- First gear of a toy drone's rotor drive; the ratio to the rotor is 5.33 to 1.
- Motor shaft: 1.00 mm across, standing 4.2 mm out of the motor's face. A boss round it is 0.5 mm high.
- Mating gear: a nylon crown gear with 48 teeth, module 0.4, pressure angle 20°. Its axis crosses the shaft squarely, 11.6 mm from the motor's face.
- Its teeth lie 1.5 to 2.45 mm from that face. Their tips are 1.56 mm and their roots 2.46 mm from the shaft's axis.
- Speed up to 29,300 rpm; peak torque 1.9 mN m.
- No grease, and no key or flat on the shaft.
- 400,000 a year, pressed on by hand tool.

48 / 5.33 gives nine teeth, with a pitch radius of 1.8 mm. The crown gear's tips and roots then set the rest. A tip radius of 2.28 mm and a root radius of 1.38 mm each leave 0.18 mm of clearance. That corresponds to a profile shift of 0.3, which also thickens the feet of so few teeth.

The peak load on a tooth is only 1.9 / 1.8 = 1.1 N, so plastic is enough. Acetal runs dry against nylon and fills teeth this fine, and moulding avoids cutting each gear.

The bore is 0.96 mm, a 0.04 mm press on the plain shaft, with 0.9 mm of material between it and the tooth roots. A 0.15 mm chamfer starts the shaft.

The mesh is under 1 mm wide, but the pinion is 3 mm long, for grip. Flush with the shaft's end, it stays 0.7 mm clear of the motor's boss.

CAD program (FreeCAD, mm):

```python
"""Pinion. Its axis is z; z = 0 is the end toward the motor, 1.2 mm from the motor's face."""

from math import acos, cos, degrees, pi, radians, sin, tan
import FreeCAD as App
import Part
from FreeCAD import Vector

MOTOR_SHAFT = 1
MODULE = 0.4
PINION_TEETH = 9
PRESSURE = 20
SHIFT = 0.3
ADDENDUM, DEDENDUM = 0.9, 1.35
PINION_L = 3
PINION_TIGHT = 0.04


def polar(radius, angle):
    return Vector(radius * cos(radians(angle)), radius * sin(radians(angle)), 0)


def involute(angle):
    return tan(angle) - angle


def pinion_half_tooth(radius):
    """Half the angle of a pinion tooth at that radius, in radians."""
    pressure = radians(PRESSURE)
    base = MODULE * PINION_TEETH / 2 * cos(pressure)
    return (pi / 2 + 2 * SHIFT * tan(pressure)) / PINION_TEETH + involute(pressure) - involute(acos(min(base / radius, 1)))


pitch = MODULE * PINION_TEETH / 2
root, base, tip = pitch + MODULE * (SHIFT - DEDENDUM), pitch * cos(radians(PRESSURE)), pitch + MODULE * (SHIFT + ADDENDUM)
flank = [polar(r, degrees(pinion_half_tooth(r))) for r in (base, (2 * base + tip) / 3, tip)]
foot = polar(root - 0.2, degrees(pinion_half_tooth(base)))
other_flank = [Vector(p.x, -p.y, 0) for p in flank]
other_foot = Vector(foot.x, -foot.y, 0)

outline = Part.Wire([
    Part.LineSegment(foot, flank[0]).toShape(),
    Part.Arc(*flank).toShape(),
    Part.LineSegment(flank[-1], other_flank[-1]).toShape(),
    Part.Arc(*reversed(other_flank)).toShape(),
    Part.LineSegment(other_flank[0], other_foot).toShape(),
    Part.LineSegment(other_foot, foot).toShape(),
])
tooth = Part.Face(outline).extrude(Vector(0, 0, PINION_L))
teeth = [tooth.rotated(Vector(0, 0, 0), Vector(0, 0, 1), i * 360 / PINION_TEETH) for i in range(PINION_TEETH)]

bore = (MOTOR_SHAFT - PINION_TIGHT) / 2
pinion = Part.makeCylinder(root, PINION_L).multiFuse(teeth).removeSplitter()
pinion = pinion.cut(Part.makeCylinder(bore, PINION_L))
bore_edge = [
    e for e in pinion.Edges
    if isinstance(e.Curve, Part.Circle) and abs(e.Curve.Radius - bore) < 1e-3 and abs(e.CenterOfMass.z) < 1e-3
]
pinion = pinion.makeChamfer(0.15, bore_edge)

result = pinion
Part.show(result)
```
